A motor's angle is read from a magnet on its axis, and a second angle from a 25-tooth wheel that this part drives with 24 teeth. Measure backwards in mm from the rotor disc's rear face. The rotor's aluminium hub is 8.5 across and 2.6 long. A fixed floor with an 11.5 hole lies between 0.5 and 2.4, and is in place before this part is fitted from behind. The wheel is phenolic laminate, module 0.5, 20°, teeth thinned by 0.06; it sits 12.25 off the axis, between 3.3 and 4.7. The magnet, 4 across and 1.5 thick, must face the sensor board at 6.3 with a gap of 1.6. No grease is allowed there. Speed is 2,500 rpm, the load next to nothing, and play at the wheel must stay under 2°. 1,500 a year.

The piece carries a magnet that a sensor reads, so it must not be magnetic, and it must run dry on phenolic. Brass does both, and C360 turns and hobs easily.

The teeth are 13 mm across their tips and can't pass the 11.5 mm hole. They therefore sit at the rear, 1.7 mm wide so that they cover the wheel's 1.4 mm, and a 10.4 mm neck reaches through the floor to the rotor. Its 8.55 mm bore is bonded on the rotor's hub, which leaves a wall of 0.9 mm.

The rear end has a 4.05 mm seat, 1.5 mm deep, in which the magnet is bonded flush at 4.7 mm. That gives the gap of 1.6 mm to the board. A 3 mm hole joins the two seats and vents them.

I thin these teeth by 0.06 mm as well. The play is then 0.12 / 6.25 rad, or 1.1° at the wheel.

The model, in FreeCAD:

```python
"""Encoder pinion. z = 0 is its rear end, 4.7 behind the rotor disc's rear face, and z runs forward to the disc."""

import math
import FreeCAD as App
import Part
from FreeCAD import Vector

EDGE = 0.2
BOND_PLAY = 0.05
COVER_H = 8.5
HOUSING_FLOOR = 5.8
ROTOR_GAP = 0.5
PRESSURE_ANGLE = 20
ROTOR_HUB_D = 8.5
ROTOR_HUB_H = 2.6
ENCODER_MODULE = 0.5
PINION_TEETH = 24
PINION_FACE = 1.7
ENCODER_THINNING = 0.06
TARGET_D = 4
TARGET_H = 1.5
TARGET_GAP = 1.6
PINION_HUB_D = 10.4
PINION_VENT_D = 3
END_GAP = 0.1
HOUSING_Z = COVER_H
ROTOR_Z = HOUSING_Z + HOUSING_FLOOR + ROTOR_GAP
ENCODER_Z = HOUSING_Z + TARGET_GAP
PINION_H = ROTOR_Z - ENCODER_Z
PINION_FLOOR = PINION_H - ROTOR_HUB_H - END_GAP


def polar(radius, angle):
    return Vector(radius * math.cos(math.radians(angle)), radius * math.sin(math.radians(angle)), 0)


def tip_r(module, teeth):
    return module * (teeth / 2 + 1)


PINION_R, TARGET_SEAT_R, PINION_BORE = tip_r(ENCODER_MODULE, PINION_TEETH), (TARGET_D + BOND_PLAY) / 2, ROTOR_HUB_D + BOND_PLAY
PINION_PROFILE = (
    [(PINION_R, 0), (PINION_R, PINION_FACE), (PINION_HUB_D / 2, PINION_FACE), (PINION_HUB_D / 2, PINION_H)],
    [(TARGET_SEAT_R, 0, EDGE), (TARGET_SEAT_R, TARGET_H), (PINION_VENT_D / 2, TARGET_H), (PINION_VENT_D / 2, PINION_FLOOR),
     (PINION_BORE / 2, PINION_FLOOR), (PINION_BORE / 2, PINION_H, EDGE)])


def corners(profile):
    """The closed half section of a profile, with its chamfers drawn out."""
    loop, points = profile[0] + profile[1][::-1], []
    for before, (r, z, *size), after in zip(loop[-1:] + loop, loop, loop[1:] + loop):
        for towards in (before, after) if size else ():
            share = size[0] / math.dist((r, z), towards[:2])
            points.append(Vector(r + (towards[0] - r) * share, 0, z + (towards[1] - z) * share))
        if not size:
            points.append(Vector(r, 0, z))
    return points


def half_section(profile):
    points = corners(profile)
    return Part.Face(Part.makePolygon(points + points[:1]))


def tooth_flank(module, teeth, thinning, root, tip, steps=2):
    """(radius, degrees from the tooth's middle) along an involute flank; below the base circle it is radial."""
    pressure = math.radians(PRESSURE_ANGLE)
    base = module * teeth / 2 * math.cos(pressure)
    involute = lambda angle: math.tan(angle) - angle
    half = lambda r: math.degrees((math.pi / 2 - thinning / module) / teeth + involute(pressure) - involute(math.acos(min(base / r, 1))))
    start = max(root, base)
    return [(r, half(r)) for r in [root] * (root < base) + [start + (tip - start) * k / steps for k in range(steps + 1)]]


def toothed(teeth, flank, dip=0):
    """The outline of a wheel with a tooth on +x; the round floor of each gap dips below the flanks."""
    (root, root_half), (tip, _), pitch = flank[0], flank[-1], 360 / teeth
    falling, rising = ([polar(r, side * half) for r, half in flank] for side in (1, -1))
    tooth = []
    for side in (rising, falling):
        if len(side) > 3:
            tooth.append(Part.LineSegment(*side[:2]).toShape())
        tooth.append(Part.Arc(*side[-3:]).toShape())
    tooth.append(Part.Arc(rising[-1], Vector(tip, 0, 0), falling[-1]).toShape())
    tooth.append(Part.Arc(falling[0], polar(root - dip, pitch / 2), polar(root, pitch - root_half)).toShape())
    edges = [edge.rotated(Vector(0, 0, 0), Vector(0, 0, 1), k * pitch) for k in range(teeth) for edge in tooth]
    return Part.Face(Part.Wire(Part.sortEdges(edges)[0]))


def gear_outline(module, teeth, thinning):
    """Hobbed teeth, drawn a little past the blank, which gives the tips."""
    return toothed(teeth, tooth_flank(module, teeth, thinning, module * (teeth / 2 - 1.05), tip_r(module, teeth) + 0.05), 0.2 * module)


blank = half_section(PINION_PROFILE).revolve(Vector(0, 0, 0), Vector(0, 0, 1), 360)
# The blank's seam lies in a gap, so that it splits no tooth tip.
blank.rotate(Vector(0, 0, 0), Vector(0, 0, 1), 180 / PINION_TEETH)

outline = gear_outline(ENCODER_MODULE, PINION_TEETH, ENCODER_THINNING)
outline.translate(Vector(0, 0, -PINION_H))
pinion = blank.common(outline.extrude(Vector(0, 0, 3 * PINION_H)))

result = pinion
Part.show(result)
```
